A calf rail in a leg exerciser extends in two stages, and this is the stage between them. It slides in a collar with a 16.2 mm bore, whose mouth is 215 mm from the knee axis. A 13 mm steel bar slides inside it.

On its outer end it carries a collar of its own, with a seat 16.1 mm wide and 10 deep. Pushed in, that collar meets the first one's mouth, and nothing may come nearer than 22 mm to the knee axis. It must slide out by 155 mm, and whoever sets the rail has to see when that is reached.

Bending is in the vertical plane. With the rail fully out it reaches 32 N m at the outer end, and 51 N m at the first collar's mouth if the drive runs the knee into its stop. Surfaces are handled and disinfected. 600 a year, two in each machine.

Two neighbours fix the diameters: 16 mm outside for the collar, and more than 13 mm inside for the bar. A wall of 1.2 mm leaves a 13.6 mm bore; 1.8 mm would leave 12.4, and the bar would not enter. With so thin a wall I take S355: the section modulus is 192 mm³, so 51 N m give 266 MPa.

The tube is 201 mm long. Pushed in, it starts 24 mm from the knee axis and ends 10 mm inside its own collar. Pulled out by 155 mm, it still has 36 mm inside the first collar's mouth.

A 2.5 mm cross hole, 36 mm from the inner end, comes into sight at that moment. It runs sideways, so it lies on the neutral axis and does not weaken the tube.

The tube is sawn and drilled, and chromed once its collar is welded on.

The part in build123d (millimetres):

```python
"""Calf middle tube, along Z from its inner end, which lies 24 mm from the knee axis when pushed in; Y is sideways."""

import math
from build123d import *

def sin(angle):
    return math.sin(math.radians(angle))


def cos(angle):
    return math.cos(math.radians(angle))


ROD_D = 12
MIDDLE_D = 16
CALF_MIDDLE_WALL = 1.2
COLLAR_SEAT = 10
MIDDLE_START = 24
MARK_D = 2.5  # the cross hole comes into sight at the mouth of the collar in which the tube slides, when the tube is fully out
CALF_COLLAR = 215
CALF_STROKE = 155


def corner_arc(before, corner, after):
    """Start, middle and end of the arc that rounds a corner, and the angle through which it turns."""
    p, r = Vector(corner[:2]), corner[2]
    a, b = (p - Vector(before[:2])).normalized(), (Vector(after[:2]) - p).normalized()
    turn = math.degrees(math.atan2(a.cross(b).Z, a.dot(b)))
    if not r:
        return p, p, p, turn
    reach = r * abs(sin(turn / 2)) / cos(turn / 2)
    return p - a * reach, p + (b - a).normalized() * r * (1 / cos(turn / 2) - 1), p + b * reach, turn


def rounded(corners):
    """A sketch through corners (u, v, radius)."""
    if sum(a[0] * b[1] - a[1] * b[0] for a, b in zip(corners, [*corners[1:], corners[0]])) < 0:
        corners = corners[::-1]
    arcs = [corner_arc(corners[k - 1], corner, corners[(k + 1) % len(corners)]) for k, corner in enumerate(corners)]
    with BuildSketch() as shape:
        with BuildLine():
            for (start, middle, end, _), following in zip(arcs, [*arcs[1:], arcs[0]]):
                if (end - start).length > 1e-6:
                    ThreePointArc(start, middle, end)
                if (following[0] - end).length > 1e-6:
                    Line(end, following[0])
        make_face()
    return shape.sketch


def turned(corners):
    """A round piece about Z through corners (radius, z)."""
    with BuildPart() as piece:
        revolve(Plane.XZ * rounded([(*c, 0)[:3] for c in corners]), Axis.Z)
    return piece.part


def ring(outer, bore, length):
    return turned([(bore / 2, 0), (outer / 2, 0), (outer / 2, length), (bore / 2, length)])


def mark_holes(*places):
    """Along Y; they show that a telescope is fully out."""
    with BuildPart() as holes:
        with Locations(*places):
            Cylinder(MARK_D / 2, 2 * ROD_D, rotation=(90, 0, 0))
    return holes.part


def middle_mark(collar_end, stroke):
    return (0, 0, collar_end - stroke - MIDDLE_START)


collar_end = CALF_COLLAR
stroke = CALF_STROKE
wall = CALF_MIDDLE_WALL

with BuildPart() as tube:
    add(ring(MIDDLE_D, MIDDLE_D - 2 * wall, collar_end + COLLAR_SEAT - MIDDLE_START))
    add(mark_holes(middle_mark(collar_end, stroke)), mode=Mode.SUBTRACT)

result = tube.part
```
